The top deck of a drone's frame, with a similar one 37 mm below, holds four arm sleeves in a cross.

From the centre, along each arm, blocks offer M3 threads at 44 and 116 mm, 14.5 mm to either side of the axis. At 44 mm, a rough landing bends the arm with 22.6 N m.

Standing on the deck, on axes at 45° to the arms:
- four M3 posts on an 80 x 124 mm rectangle, under the battery;
- a radio on two M3 screws, 58 mm apart and 62 mm behind the centre.

Four rubber dampers for 6 mm holes sit at 31 mm radius, midway between the arms.

In the closed hull nobody reaches the underside. A bush 26 mm across and 36 mm long must still pass down the centre, and a screw with a 7 mm head down to each arm at 56 mm. Dry inside; 40 a year.

The arm's load sets the section. Two decks 38.5 mm apart between their middles turn 22.6 N m into about 590 N in each.

I cut the deck from 1.5 mm 6061-T6 by laser and anodise it. Its arms are 40 mm wide with a 14 mm slot, which leaves 26 x 1.5 = 39 mm² and at most 15 MPa. The slots run from 49 to 107 mm, so each arm's screw goes in through them. A 48 mm eye in the middle passes the bushes. Four 36 mm windows save weight.

Posts and radio screw into clinch nuts pressed in from below, since no spanner gets there later. Their 4.2 mm holes are drilled to size in a jig, because a press fit needs a truer hole than the laser leaves. The dampers' 6 mm holes keep 4 mm of metal toward both eye and windows.

CAD program (OpenSCAD, mm):

```openscad
// Upper plate.

$fn = 96;

PLATE_T = 1.5;
M3_CLEAR = 3.4;
BLOCK_X = [44, 116];
BLOCK_PITCH = 29;
FRAME_HUB_R = 88;
FRAME_ARM = [244, 40, 4];  // length, width, corner radius
FRAME_EYE_D = 48;
FRAME_WINDOW_D = 36;
FRAME_WINDOW_R = 56;
FRAME_SLOT = [78, 58, 14];  // distance from centre, length, width
CLINCH_HOLE = 4.2;
DAMPER_R = 31;
DAMPER_NECK = 6;
RADIO_Y = -62;
RADIO_LUGS = 58;
TRAY_POSTS = [80, 124];
BLOCK_HOLES = [for (x = BLOCK_X, side = [-1, 1]) [x, side * BLOCK_PITCH / 2]];
CLINCH_AT = concat(
    [for (sx = [-1, 1], sy = [-1, 1]) [sx * TRAY_POSTS[0] / 2, sy * TRAY_POSTS[1] / 2]],
    [for (sx = [-1, 1]) [sx * RADIO_LUGS / 2, RADIO_Y]]
);

module rounded_rectangle(length, width, r) {
    offset(r = r)
        square([length - 2 * r, width - 2 * r], center = true);
}

module slot(length, width) {
    hull()
        for (side = [-1, 1])
            translate([side * (length - width) / 2, 0])
                circle(d = width);
}

module frame_outline() {
    difference() {
        // Fillet the corners between hub and arms
        offset(r = -5) offset(delta = 5)
            union() {
                circle(r = FRAME_HUB_R, $fn = 360);
                for (a = [0, 90])
                    rotate(a)
                        rounded_rectangle(FRAME_ARM[0], FRAME_ARM[1], FRAME_ARM[2]);
            }
        circle(d = FRAME_EYE_D);
        for (a = [0:90:270]) {
            rotate(a + 45)
                translate([FRAME_WINDOW_R, 0])
                    circle(d = FRAME_WINDOW_D);
            rotate(a)
                translate([FRAME_SLOT[0], 0])
                    slot(FRAME_SLOT[1], FRAME_SLOT[2]);
            rotate(a)
                for (p = BLOCK_HOLES)
                    translate(p)
                        circle(d = M3_CLEAR);
        }
    }
}

module upper_outline() {
    difference() {
        frame_outline();
        for (a = [45:90:315])
            rotate(a)
                translate([DAMPER_R, 0])
                    circle(d = DAMPER_NECK);
    }
}

linear_extrude(height = PLATE_T)
    difference() {
        upper_outline();
        rotate(-45)
            for (p = CLINCH_AT)
                translate(p)
                    circle(d = CLINCH_HOLE);
    }
```
